We need the part that closes a relay socket from below and seats it on an EN 60715 rail, 35 ± 0.3 mm wide with 1 mm lips. Datum: centre of the foot, underside z 0, x lengthwise. The rail's front lies at z 3.4.

The housing is 75 x 23 mm. Its bay is 21 mm wide, with windows 4 mm wide at x −12.1 and 7.6 on both sides, z 9.5 to 11.7. Over the rail, from x −17.6 to 20.2, both side walls are cut away up to z 7. The bay is open at both ends up to z 4.5; above that it stops at x ±27.9, and the cages beyond stand in pockets of their own. Live strips lie at z 12.4, and an insulating plate at 13.45. Eight steel cages rest at z 7.6 at x ±31.8, y ±2.7 and ±8.1.

A sliding catch grips one lip. It starts at x −17.6, is 14.8 mm wide with 1 mm wings above z 1.5, and moves 2.2 mm outward. Barbs on the wings, at x −27.1 and out to y ±9.2, must stop it from sliding further in. Its 5.8 mm tail leaves by the far end. Two springs at y ±4.15, z 2.1 push on that end, 19.5 N in all. Plugging a relay adds 5 N a blade. V0 plastic; 300,000 a year.

The base carries live strips and grips the rail, so it's an injection moulding in PA6 V0, a tray with walls of about 1.1 mm.

The rail recess is 35.4 mm between solid walls, which admits the widest rail. At the end away from the catch a fixed hook reaches 2 mm behind the lip, in a slot 1.15 mm high. With the narrowest rail pushed fully across, 1.3 mm of it still holds. A window in the floor above lets the mould form the middle of the hook from that side; its ends need slides.

The far foot is hollow, with ledges under the catch's wings and a gate 6.1 mm wide for its tail. The end wall takes the springs.

Ribs rise to z 7.6 as seats for the cages. Posts reach the strips at z 12.4 and take the plugging force near the blades. Four barbs stand out 0.7 mm and snap into the housing's windows with 0.15 mm of play below.

CAD program (CadQuery, mm):

```python
"""Base."""

import cadquery as cq
from math import radians, tan

DRAFT = 0.5
SLOPE = tan(radians(DRAFT))
SEAT = 0.05  # play between pieces that lie on each other
PLAY = 0.15  # play a side where they slide
LENGTH, WIDTH, DECK = 75, 23, 26.3
BAND = 4.5  # the base shows this high at both ends
NOTCH, NOTCH_TOP = (-17.6, 20.2), 7
SNAP_X, SNAP_W, SNAP_Z = (-12.1, 7.6), 4, (9.5, 11.7)
BAY, BAY_TOP = 27.9, 14.8  # open room for base and insulator
BLADE_PITCH = 4.4
NC_X = -9.7
NO_X = NC_X + 4.1
COMMON_X = NO_X + 6.3
PITCH = 5.4
STRIP_T = 1
STRIP_W = 2.2
CAGE_T = 0.9
CAGE_BACK = -2.5
CAGE_FRONT = 2.4
OPENING = 3.9
CAGE_FLOOR = -STRIP_T - OPENING
CAGE_SEAT = CAGE_FLOOR - CAGE_T
POCKET_BACK = CAGE_BACK - 0.1
TOP_FACE = 12.9
# Each row: x of its screws, x of its blades
NO = (-31.8, NO_X)
COMMON = (31.8, COMMON_X)
POLES = (1.5, 0.5, -0.5, -1.5)
LOWER_RUN = DECK - TOP_FACE - STRIP_T
POST = 1.7
PLATE = LOWER_RUN + STRIP_T + SEAT
RIB = 1.2
RAIL_FLOOR, RECESS, HOOK_TOP, HOOK_REACH, HOOK_WINDOW = 3.4, 35.4, 2.25, 2, 7.6
HOOK_X, ARCH, ARCH_TOP, ARCH_RIB_Y = NOTCH[0] + RECESS, 8.2, 5.9, 8.8
BASE_T, BASE_HALF, BARB, FLOOR = 1.1, 10.4, 0.7, BAND - SEAT
FOOT_L = LENGTH / 2 + NOTCH[0] - BASE_T
CATCH_HALF = 7.4
WING_HALF = 8.4
WING_Z = 1.5
WING_END = 9.5
TAIL_HALF = 2.9


def box(x0, x1, y0, y1):
    """The corners of a rectangle."""
    return [(x0, y0), (x1, y0), (x1, y1), (x0, y1)]


def both_sides(half):
    """An outline from its half at +x."""
    return half + [(-x, y) for x, y in reversed(half)]


def upright(outline, z0, z1):
    """A straight prism on this outline, from z0 to z1."""
    return cq.Workplane("XY", origin=(0, 0, z0)).polyline(outline).close().extrude(z1 - z0)


def across(outline, half):
    """A prism with this outline in XZ, reaching half to both sides."""
    return cq.Workplane("XZ").polyline(outline).close().extrude(half, both=True)


def drafted(outline, root, tip):
    """A rib or a core with draft: it has this outline at the height tip, and widens toward root."""
    height = abs(tip - root)
    prism = (
        cq.Workplane("XY")
        .polyline(outline).close()
        .offset2D(height * SLOPE, "intersection")
        .extrude(height, taper=DRAFT)
    )
    if tip < root:
        prism = prism.mirror("XY")
    return prism.translate((0, 0, root))


def catch_guide():
    """The room in the far foot: ledges under the catch's wings, a hollow for its barbs and springs, and a gate for its tail."""
    well = BASE_HALF - BASE_T
    wing = upright(
        box(0, WING_END, CATCH_HALF + PLAY, WING_HALF + PLAY),
        WING_Z - SEAT, WING_Z - SEAT + FLOOR,
    )
    return (
        upright(box(0, WING_END, -CATCH_HALF - PLAY, CATCH_HALF + PLAY), 0, RAIL_FLOOR)
        .union(upright(box(WING_END, FOOT_L, -well, well), 0, RAIL_FLOOR))
        .union(upright(box(FOOT_L, FOOT_L + 2 * BASE_T, -TAIL_HALF - PLAY, TAIL_HALF + PLAY), 0, RAIL_FLOOR))
        .union(wing)
        .union(wing.mirror("XZ"))
    )


end, wall_end, well = LENGTH / 2, BAY - 0.3, BASE_HALF - BASE_T
underside = [(NOTCH[0], 0), (NOTCH[0], RAIL_FLOOR), (-ARCH, RAIL_FLOOR), (-ARCH, ARCH_TOP), (ARCH, ARCH_TOP), (ARCH, RAIL_FLOOR), (HOOK_X, RAIL_FLOOR), (HOOK_X, 0)]

# Tray: its side walls carry the insulator, its flanges lie on the rail
base = across(
    both_sides([(end, 0), (end - 0.05, FLOOR), (wall_end + 0.1, FLOOR), (wall_end, PLATE)]),
    BASE_HALF,
)
base = base.union(across(box(NOTCH[0] + SEAT, NOTCH[1] - SEAT, RAIL_FLOOR, NOTCH_TOP - SEAT), WIDTH / 2 - 0.1))
base = base.cut(drafted(box(BASE_T - end, end - BASE_T, -well, well), BAY_TOP, ARCH_TOP + BASE_T))
for x0, x1 in ((BASE_T - end, -ARCH - BASE_T), (ARCH + BASE_T, end - BASE_T)):
    base = base.cut(upright(box(x0, x1, -well, well), FLOOR, ARCH_TOP + BASE_T))
base = base.cut(across(underside, WIDTH))

# Ribs in the corners of the arch
base = base.union(
    cq.Workplane("XY", origin=(0, 0, RAIL_FLOOR))
    .rarray(2 * ARCH - RIB, 2 * ARCH_RIB_Y, 2, 2)
    .rect(RIB, RIB)
    .extrude(ARCH_TOP - RAIL_FLOOR)
)

# The near foot is hollow, and two webs brace the hook's leg against it
window = HOOK_WINDOW - 2 * BASE_T
for outline in (
    box(NOTCH[1] + BASE_T, end - BASE_T, -well, well),
    box(HOOK_X + BASE_T, end - BASE_T, -window, window),
    box(HOOK_X + BASE_T, NOTCH[1], HOOK_WINDOW - BASE_T, WIDTH),
    box(HOOK_X + BASE_T, NOTCH[1], -WIDTH, BASE_T - HOOK_WINDOW),
):
    base = base.cut(upright(outline, 0, RAIL_FLOOR))

# Fixed hook, eased for tilting on, under the window that moulds it
hook = across(
    [(0, 0), (0, HOOK_TOP), (-HOOK_REACH / 2, HOOK_TOP), (-HOOK_REACH, HOOK_TOP - 0.3), (-HOOK_REACH, 0)],
    BASE_HALF,
)
base = base.union(hook.translate((HOOK_X, 0, 0)))
base = base.cut(drafted(box(HOOK_X - HOOK_REACH, HOOK_X, -HOOK_WINDOW, HOOK_WINDOW), FLOOR + 1, HOOK_TOP))
base = base.cut(catch_guide().rotate((0, 0, 0), (0, 0, 1), 180).translate((NOTCH[0], 0, 0)))

# Seats for the lower cages, wire stops that carry the tongues, and posts that take the plugging force
root = FLOOR - LOWER_RUN - STRIP_T
seat = drafted(box(CAGE_BACK - RIB, CAGE_FRONT - 0.3, -RIB / 2, RIB / 2), root, CAGE_SEAT)
stop = drafted(box(POCKET_BACK - PLAY - RIB, POCKET_BACK - PLAY, -STRIP_W / 2, STRIP_W / 2), root, -STRIP_T)
post = drafted(box(-RIB / 2, RIB / 2, -STRIP_W / 2, STRIP_W / 2), ARCH_TOP + BASE_T, LOWER_RUN)
for x, blade_x in (NO, COMMON):
    way = 1 if x > 0 else -1
    support = seat.union(stop).rotate((0, 0, 0), (0, 0, 1), 90 - 90 * way)
    for k in POLES:
        base = base.union(support.translate((x, k * PITCH, DECK - TOP_FACE)))
        base = base.union(post.translate((blade_x + POST + way * 2, k * BLADE_PITCH, 0)))

# Barbs
for x in SNAP_X:
    barb = (
        cq.Workplane("YZ", origin=(x, 0, 0))
        .polyline([
            (BASE_HALF, SNAP_Z[0] + PLAY),
            (BASE_HALF + BARB, SNAP_Z[0] + PLAY),
            (BASE_HALF + BARB, SNAP_Z[0] + 0.7),
            (BASE_HALF, SNAP_Z[1]),
        ])
        .close()
        .extrude(SNAP_W / 2 - PLAY, both=True)
    )
    base = base.union(barb).union(barb.mirror("XZ"))

result = base
```
